A flywheel turns on two 6002 bearings on a fixed 15 mm shaft, between two steel side plates. On each side, 3.7 mm separates the bearing's inner ring from the plate, and a spacer must fill it. The inner ring's face is about 20.4 mm across, and whatever lies just beyond it turns. The plate has a slot 15.2 mm wide, open at the top, through which the shaft is lowered. An M8 screw in the shaft's end clamps plate, spacer and inner ring together with up to 10 kN. The yearly need is 8,000, for indoor use.

The spacer must press on the inner ring alone. At 20 mm across it stays inside the ring's 20.4 mm face and can't rub on the part that turns. The 15.2 mm bore slides over the shaft, and the length is the full 3.7 mm gap.

The narrow end faces carry the clamp load. With a 0.3 mm outer chamfer each has 114 mm², so 10 kN gives 88 MPa. On the plate side the slot takes away about a third of the face, which raises it to some 135 MPa. Steel carries that; a plastic ring would creep and let the screw go loose.

It is turned and bored from free-cutting 11SMnPb30, which suits a small ring made in thousands. Nothing is welded to it, so the lead and sulphur do no harm. Zinc plating of 5 µm prevents rust.

CAD program (OpenSCAD, mm):

```openscad
// Flywheel spacer.

$fn = 96;

STRUT_H = 20;
STRUT_Y = 39.7;
STRUT_FACE = STRUT_Y + STRUT_H / 2;  // from the flywheel's middle to a side plate's inner face
HUB_END = 46;

d = 20;
bore = 15.2;
length = STRUT_FACE - HUB_END;
edge = 0.3;

rotate_extrude()
    polygon([
        [bore / 2, 0],
        [d / 2 - edge, 0],
        [d / 2, edge],
        [d / 2, length - edge],
        [d / 2 - edge, length],
        [bore / 2, length]
    ]);
```
